- This plate closes the top of a toy excavator's bucket and joins it to the stick.
- Datum: lower face of the yoke, on the stick's centre line. x runs away from the stick's pivot. The plate lies level on this line.
- Stick plates: 3 mm thick, upright at y = ±8.5. Each has a slit 2.92 mm wide, open at its far end, with its bottom at x = 9.65. They are pushed in along x.
- Bucket sides: 3 mm thick, inner faces at y = ±21.5, each with a slot of 14.8 x 2.92 mm centred at x = 13.
- Next bucket panel: begins at x = 26.65.
- Load: up to 19 N at the digging edge, at x = 36 and 54 mm below. The yoke shares it.
- Hand assembly without glue, and no dedicated tooling.
- Yearly need: 20,000.

Two upright stick plates must cross this level one and still carry the digging force. Cross-halving does that without hardware, because each piece is slit to where the other's slit ends. The top therefore has two slits at y = ±8.5, running from its edge at the yoke to x = 9.65.

These slits grip across the sheet's thickness, which varies. Crush nibs narrow them locally to 2.7 mm, so a 3 mm stick plate is always tight.

The plate is laser-cut from 3 mm plywood and needs no tool. It is 43 mm wide and so spaces the bucket sides. A tab 15 mm long on each side presses into the 14.8 mm slot. The plate's length of about 26 mm starts against the yoke and stops 0.7 mm short of the next panel's corner.

The part in build123d (millimetres):

```python
"""Bucket top.

The origin is the middle of the underside: 12.97 mm along x from the yoke's lower face, and 1.5 mm below the stick's centre line.
"""

import math
from build123d import *

SHEET = 3  # set to the measured thickness of each batch
GRIP = 0.2  # every slot is this much shorter than its tab: twice the laser's scatter, whatever the sheet's thickness
PINCH = 0.08  # light press across a tab, which no joint relies on
SLOT = SHEET - PINCH
NIB_GRIP, NIB_L = 0.3, 2  # a slit grips by two crush nibs, tighter than laser and sheet scatter together
SLIP = 0.2  # where a piece slides to its place
LEAD = 0.5  # lead-in on tabs and slits
CHEEK_Y = STICK_Y = 8.5
BUCKET_Y = 23
STICK_W = 15.5
STICK_L = 82
STICK_END_R = 12.5
SEAT_W = STICK_W + SLIP + GRIP
YOKE_SEAT = STICK_L - math.sqrt(STICK_END_R**2 - (SEAT_W / 2) ** 2)
TOP_END, TOP_TAB = 99, 15
PANEL_SETBACK = 0.7  # of each panel's ends from the corners
TOP_L = TOP_END - PANEL_SETBACK - YOKE_SEAT


def tongue(length, span):
    """A strip along Y whose two ends are tabs with lead-ins."""
    with BuildSketch(mode=Mode.PRIVATE) as strip:
        Rectangle(length, span)
        chamfer(strip.vertices(), LEAD)
    return strip.sketch


def slit(depth, width=SLOT, nibs=True):
    """A slit along X from a mouth with lead-ins at the origin, with a crush nib half way along each side."""
    nib = [((depth - NIB_L) / 2, width / 2), (depth / 2, (SHEET - NIB_GRIP) / 2), ((depth + NIB_L) / 2, width / 2)] if nibs else []
    half = [(-SHEET, width / 2 + LEAD), (0, width / 2 + LEAD), (LEAD, width / 2), *nib, (depth, width / 2)]
    with BuildSketch(mode=Mode.PRIVATE) as cut:
        Polygon(*[(x, -y) for x, y in half], *half[::-1], align=None)
    return cut.sketch


with BuildPart() as top:
    with BuildSketch():
        Rectangle(TOP_L, 2 * BUCKET_Y - SHEET)
        add(tongue(TOP_TAB, 2 * BUCKET_Y + SHEET))
        with Locations((-TOP_L / 2, 0)), GridLocations(0, 2 * STICK_Y, 1, 2):
            add(slit(STICK_L - YOKE_SEAT), mode=Mode.SUBTRACT)
    extrude(amount=SHEET)

result = top.part
```
